A toy puppy's left front leg swings right beside a wheel, and this panel is the soft inner side of its lower half. From the shoulder axis (x rearward, y up), it is sewn to the outer panel in a plane 14.2 mm outside the wheel's face, along an outline that runs from x −11 to 11 at y −80, −17 to 17 at y −71, −10 to 14 at y −56 and −14 to 16 at y −35, where a flat lining takes over. The sole's 11 mm wide socket comes up through the bottom end and reaches 1.5 mm inside the seam plane; the leg has 2 mm of sideways play at the paw, and the yearly need is 100,000.

Here the wheel sets the depth. The panel bulges at most 5.5 mm from the seam plane; with 1 mm of cloth and 3.2 mm of pile it still clears the wheel by at least 14.2 − 9.7 = 4.5 mm, and by 2.5 mm once the leg's play is used up. A paw as full inside as outside would rub.

It is a hollow shell of plush, and loose polyester fibre blown in behind it keeps the paw rounded; the pad in the program only shapes the hollow and is no part of the piece. The bulge shrinks to 2.5 mm at the top, and the pile fades out over the last 9 mm or so, so that the step to the flat lining doesn't show as a ridge.

The edges are thinned and turned in by 3.5 mm for sewing. At the bottom the cloth closes under the paw, with a notch for the sole's socket, so the sole can trap it.

The part in build123d (millimetres):

```python
"""Left front inseam."""

import math
import random
from bisect import bisect
from functools import cache
from itertools import accumulate, product as combinations
from build123d import *

TILT = 9  # the housing is level on the leash, and sits back on the hind paws by this much
PLAY = 0.2
WHEEL_D = 44
HIP_AT = Vector(74, 80)
CORE_DEEP = 8
FRONT_L = 84.5  # the front paws swing just clear of the floor
HIND_L = WHEEL_D / 2 + HIP_AT.rotate(Axis.Z, -TILT).Y
SOLE_H = 3.5
SOLE_WALL = 1.8
TENON_W = 8
TENON_L = 6
MORTISE_WALL = 1.4
ANKLE_AT = (4, -70)
ANKLE_L = 11
ANKLE_W = 3.2
ANKLE_ANGLE = -20
CLOTH, PILE, TUFT_W, TUFT_L, MESH = 1, 3.2, 5.2, 8.5, 1.6
ALLOWANCE, ALLOWANCE_T = 3.5, 0.4  # every seam's edge is sheared to the knit, and turned in this far past the backing: about 6 mm from the outside
CUFF_RISE = 0.8
FRONT_LEG = [  # y, front, rear, depth outside, depth inside, fullness; the paw's pile clears the wheel by 4.8, and all the play takes up 2
    (SOLE_H + CLOTH - FRONT_L, -11, 11, 12.5, 5, 2.2), (-77, -14, 14, 14, 5.5, 2.2), (-71, -17, 17, 15, 5.5, 2.3), (-63, -13.5, 16, 14.5, 5.5, 2.3), (-56, -10, 14, 13.5, 4.5, 2.3),
    (-50, -10, 16, 14, 4.5, 2.3), (-43, -12, 17, 14.5, 4.5, 2.3), (-35, -14, 16, 15, 2.5, 2.4), (-26, -15, 17, 15, 2.5, 2.5), (-12, -15.5, 19, 15, 2.5, 2.6), (2, -15.5, 21, 15, 2.5, 2.6),
    (12, -12.5, 19, 12.5, 2.5, 2.3), (19, -5, 14, 6, 2.5, 2), (21, 2, 8, 2.5, 2.5, 2)]
HIND_LEG = [  # as FRONT_LEG
    (SOLE_H + CLOTH - HIND_L, -11.5, 12, 12.5, 6.5, 2.2), (-82, -14.5, 17, 14, 8, 2.3), (-77, -17, 22, 15, 9, 2.4), (-71, -14, 26, 15, 9, 2.4), (-66, -9.5, 28, 15, 8, 2.4),
    (-61, -3.5, 29, 14.5, 6, 2.4), (-54, -1, 30, 14.5, 5.5, 2.4), (-47, -2, 30, 14.5, 5.5, 2.4), (-39, -6, 29, 15, 3.5, 2.4), (-27, -16, 26, 15, 2.5, 2.4), (-18, -24, 23, 15, 2.5, 2.4),
    (-6, -31, 20, 15, 2.5, 2.5), (7, -32, 17, 14.5, 2.5, 2.6), (16, -27, 10, 10, 2.5, 2.3), (21, -19, 1, 5, 2.5, 2), (23, -12, -6, 2.5, 2.5, 2)]
FRONT_INSEAM, HIND_INSEAM = -35, -39  # the inner panels end at these rows, under the belly; flat linings go on from there


def ankle(grow=0):
    with BuildSketch() as sketch:
        with Locations(Pos(*ANKLE_AT) * Rot(0, 0, ANKLE_ANGLE)):
            SlotOverall(ANKLE_L + 2 * grow, ANKLE_W + 2 * grow)
    return sketch.face()


def level(rows, depth=3):
    return [(r[1], r[0], r[2], r[0], r[depth], r[-1]) for r in rows]


def eased(ribs, mesh):
    """An even number of ribs at equal steps, on curves that pass through the given ones and never overshoot them."""
    steps = [max(math.dist(a[:2], b[:2]), math.dist(a[2:4], b[2:4])) for a, b in zip(ribs, ribs[1:])]
    rates = [[(v - u) / h for u, v in zip(a, b)] for a, b, h in zip(ribs, ribs[1:], steps)]
    slopes = [rates[0], *([2 * p * q / (p + q) if p * q > 0 else 0 for p, q in zip(a, b)] for a, b in zip(rates, rates[1:])), rates[-1]]
    starts, count = [0, *accumulate(steps)], 2 * round(sum(steps) / mesh / 2) + 1
    for i in range(count + 1):
        k = min(bisect(starts, starts[-1] * i / count), len(steps)) - 1
        t, h = (starts[-1] * i / count - starts[k]) / steps[k], steps[k]
        yield [(1 + 2 * t) * (1 - t) ** 2 * a + t * (1 - t) ** 2 * h * p + t * t * (3 - 2 * t) * b + t * t * (t - 1) * h * q
               for a, b, p, q in zip(ribs[k], ribs[k + 1], slopes[k], slopes[k + 1])]


def arch(rib, count):
    """Evenly spaced points over half a superellipse, from seam to seam; its two sides may differ in fullness."""
    a, b, depth = Vector(*rib[:2]), Vector(*rib[2:4]), rib[4]
    turns = [(math.pi * (1 - math.cos(math.pi * k / 120)) / 2, rib[5] if k < 60 else rib[-1]) for k in range(1, 120)]
    fine = [a, *((a + b) / 2 + (a - b) / 2 * math.copysign(abs(math.cos(t)) ** (2 / full), math.cos(t)) + Vector(0, 0, depth * math.sin(t) ** (2 / full)) for t, full in turns), b]
    run = [0, *accumulate((q - p).length for p, q in zip(fine, fine[1:]))]
    spots = [(bisect(run, s := run[-1] * k / count) - 1, s) for k in range(1, count)]
    return [a, *(fine[i] + (fine[i + 1] - fine[i]) * ((s - run[i]) / (run[i + 1] - run[i])) for i, s in spots), b]


def backing(ribs, mesh=MESH):
    """A net of points on the smooth inside of a panel."""
    count = round(max(math.dist(r[:2], r[2:4]) + 1.3 * r[4] + 2 * PILE for r in ribs) / mesh)
    return [arch(rib, count) for rib in eased(ribs, mesh)]


def outward(net):
    """The way out at each point: level along the seam, and round the two flat ends by a blunted mitre."""
    ways = []
    for i, row in enumerate(net):
        before, after = net[max(i - 1, 0)], net[min(i + 1, len(net) - 1)]
        across = [Vector(0, 0, 1), *(b - a for a, b in zip(row, row[2:])), Vector(0, 0, -1)]
        ways.append([u.cross(b - a).normalized() for u, a, b in zip(across, before, after)])
    sign = math.copysign(1, ways[len(net) // 2][len(net[0]) // 2].Z)
    ways = [[n * sign for n in row] for row in ways]
    for i, way in ((0, -sign), (-1, sign)):
        end = Vector(0, 0, 1).cross(net[i][-1] - net[i][0]).normalized() * way
        ways[i] = [end + (n - end * n.dot(end)).normalized() * min(math.tan(math.radians(n.get_angle(end)) / 2), 0.7) for n in ways[i]]
    return ways


def moved(net, ways, by):
    return [[p + n * by(p) for p, n in zip(row, normals)] for row, normals in zip(net, ways)]


def eased_seam(net):
    """Rounds the valleys between the tufts along the seam, where the cloth can't fold tightly."""
    between = [[q + (p + r - q * 2) * (ramp(q.Z, 3, 0.5) / 4) for p, q, r in zip(*rows)] for rows in zip(net, net[1:], net[2:])]
    return [net[0], *between, net[-1]]


def tufts(net):
    """The pile's height, 0 to 1, at any point of a panel: locks that lie downward, set first along the seam and then between."""
    dice, roots = random.Random(1), {}

    def near(p):
        at = (p.X / TUFT_W, p.Y / TUFT_L, max(p.Z - MESH, 0) / TUFT_W)
        cell = tuple(math.floor(v) for v in at)
        found = [r for step in combinations((-1, 0, 1), repeat=3) for r in roots.get(tuple(c + s for c, s in zip(cell, step)), ())]
        return at, cell, found

    def height(p):
        (x, y, z), _, found = near(p)
        locks = (tall * math.exp(-((x - a - slant * (y - b)) ** 2 + ((y - b) * (0.8 if y > b else 1.25)) ** 2 + (z - c) ** 2) / 0.2) for a, b, c, tall, slant in found)
        return math.tanh(1.3 * sum(locks))

    field = [p for row in net for p in row[1:-1]]
    random.Random(2).shuffle(field)
    for p in [p for row in net for p in (row[0], row[-1])] + field:
        at, cell, found = near(p)
        if all(math.dist(at, r[:3]) > 0.95 for r in found):
            roots.setdefault(cell, []).append((*at, dice.uniform(0.7, 1.1), dice.uniform(-0.7, 0.7)))
    return height


def closed(skin):
    """The solid between a skin, its two flat ends and the seam's plane."""
    edges = skin.edges().sort_by(lambda e: (e @ 0.5).Z)
    chords = [Edge.make_line(e @ 0, e @ 1) for e in edges[2:]]
    return Solid(Shell([skin, *(Face(Wire([e, c])) for e, c in zip(edges[2:], chords)), Face(Wire([*edges[:2], *chords]))]))


def end_planes(net):
    return [Plane(row[0], z_dir=(row[-1] - row[0]).cross(Vector(0, 0, 1))) for row in (net[0], net[-1])]


def lofted(net):
    """Through every row of a net. Close ribs lead the loft out past both ends, and it is cut off there."""
    lead = lambda a, b: [[p + (p - q) * (k / 24) for p, q in zip(a, b)] for k in range(1, 11)]
    rows = [*lead(net[0], net[1])[::-1], *net, *lead(net[-1], net[-2])]
    skin = Shell.make_loft([Wire([Edge.make_spline(row, parameters=list(range(len(row))))]) for row in rows]).faces()[0]
    for end in end_planes(net):
        skin = max(skin.split(end, Keep.ALL), key=lambda face: face.area)
    return closed(skin)


def plush(ribs, pile=lambda p: 1, to_cuff=lambda p: math.inf, lift=lambda p: 0):
    """The outside of a tufted panel, and the pad that fills it. pile gives the share of the tufts' height at a point;
    to_cuff gives its distance from the nearest cuff or sewing land, where the cloth runs up smoothly; lift flattens a seat."""
    net = backing(ribs)
    height, ends = tufts(net), end_planes(net)

    def rise(p):
        gap, to_end = to_cuff(p), min(abs((p - end.origin).dot(end.z_dir)) for end in ends)
        return CLOTH / 2 + lift(p) + PILE * ramp(to_end, 0, 4) * (height(p) * pile(p) * ramp(gap, 1, 4.5) + CUFF_RISE * ramp(gap, 3.5, -2.5))

    middle = eased_seam(moved(net, outward(net), rise))
    ways = outward(middle)
    return [lofted(moved(middle, ways, lambda p: side * CLOTH / 2)) for side in (1, -1)]


def stuffing(ribs):
    """The room in a panel, within its seam allowances."""
    even, inner = list(eased(ribs, MESH / 3)), []
    ends = [Edge.make_line(rib[:2], rib[2:4]) for rib in (ribs[0], ribs[-1])]
    for before, rib, after in zip(even, even[1:], even[2:]):
        a, b = Vector(rib[:2]), Vector(rib[2:4])
        across = (b - a).normalized()
        seams = [(Vector(after[k:k + 2]) - Vector(before[k:k + 2])).normalized() for k in (0, 2)]
        first, second = (ALLOWANCE / max(across.cross(seam).length, 0.6) for seam in seams)
        if (b - a).length > first + second + ALLOWANCE and min(end.distance_to((a + b) / 2) for end in ends) > 0.8 * ALLOWANCE:
            inner.append((*tuple(a + across * first)[:2], *tuple(b - across * second)[:2], *rib[4:]))
    return closed(Face.make_surface_from_array_of_points(backing(inner), tol=0.05, min_deg=3))


def ramp(value, start, end):
    t = min(max((value - start) / (end - start), 0), 1)
    return t * t * (3 - 2 * t)


def seam_face(solid):
    return -solid.faces().filter_by(Plane.XY)[0]


def panel(ribs, outside, pad, cuffs=(), pegs=(), low=(-200, -200), high=(200, 200, 200)):
    """Cloth over a pad, its edge tucked under as the seam allowance, and trimmed between low and high.
    Each cuff is a pair: its outside, and the peg on the pad that forms it; the other pegs keep holes open. Gives the cloth and the pad."""
    foot = seam_face(stuffing(ribs))
    with BuildPart() as form:
        add(pad)
        Box(800, 800, 2 * ALLOWANCE_T, mode=Mode.SUBTRACT)
        extrude(foot, ALLOWANCE_T, dir=(0, 0, 1))
        for peg in (*pegs, *(peg for _, peg in cuffs)):
            add(peg)
    with BuildPart() as cloth:
        add([outside, *(cuff for cuff, _ in cuffs)])
        add(form.part, mode=Mode.SUBTRACT)
        with Locations(low):
            Box(high[0] - low[0], high[1] - low[1], high[2], align=Align.MIN, mode=Mode.INTERSECT)
    return cloth.part, form.part


def leg_length(hind):
    return HIND_L if hind else FRONT_L


def inseam_end(hind):
    return HIND_INSEAM if hind else FRONT_INSEAM


def sleeve_ribs(hind, inner):
    rows = HIND_LEG if hind else FRONT_LEG
    return level([row for row in rows if row[0] <= inseam_end(hind)], 4) if inner else level(rows)


def mortise_room(hind, inner):
    """What a sole's mortise takes of the paw, as seen from the seam."""
    with BuildPart() as part:
        with Locations((0, SOLE_WALL - leg_length(hind), (-1 if inner else 1) * CORE_DEEP / 2)):
            Box(TENON_W + 2 * MORTISE_WALL + PLAY, 2 * TENON_L + PLAY, CORE_DEEP + 2 * MORTISE_WALL + PLAY)
    return part.part


@cache
def sleeve_plush(hind, inner):
    ribs, top = sleeve_ribs(hind, inner), inseam_end(hind)

    def to_ankle(p):
        q = (p - Vector(ANKLE_AT)).rotate(Axis.Z, -ANKLE_ANGLE)
        return math.hypot(max(abs(q.X) - (ANKLE_L - ANKLE_W) / 2, 0), q.Y) - ANKLE_W / 2 if hind and not inner else math.inf

    return plush(ribs, lambda p: ramp(p.Y, top - 1, top - 10) if inner else 1, to_ankle)


@cache
def sleeve_panel(hind, inner):
    """The outer panel runs up over the shoulder or haunch; both close under the paw, round the sole's mortise."""
    outside, pad = sleeve_plush(hind, inner)
    top = outside.bounding_box().max.Z
    window = [[Solid.extrude(Pos(0, 0, 2) * ankle(grow), (0, 0, top + 3)) for grow in (CLOTH, 0)]] if hind and not inner else []
    return panel(sleeve_ribs(hind, inner), outside, pad, window, [mortise_room(hind, inner)], high=(200, 200, top + 0.05))


def make_right_front_inseam():
    return sleeve_panel(False, True)[0]


part = make_right_front_inseam()

with BuildPart() as mirrored:
    add(part)
    mirror(about=Plane.XY, mode=Mode.REPLACE)

result = mirrored.part
```
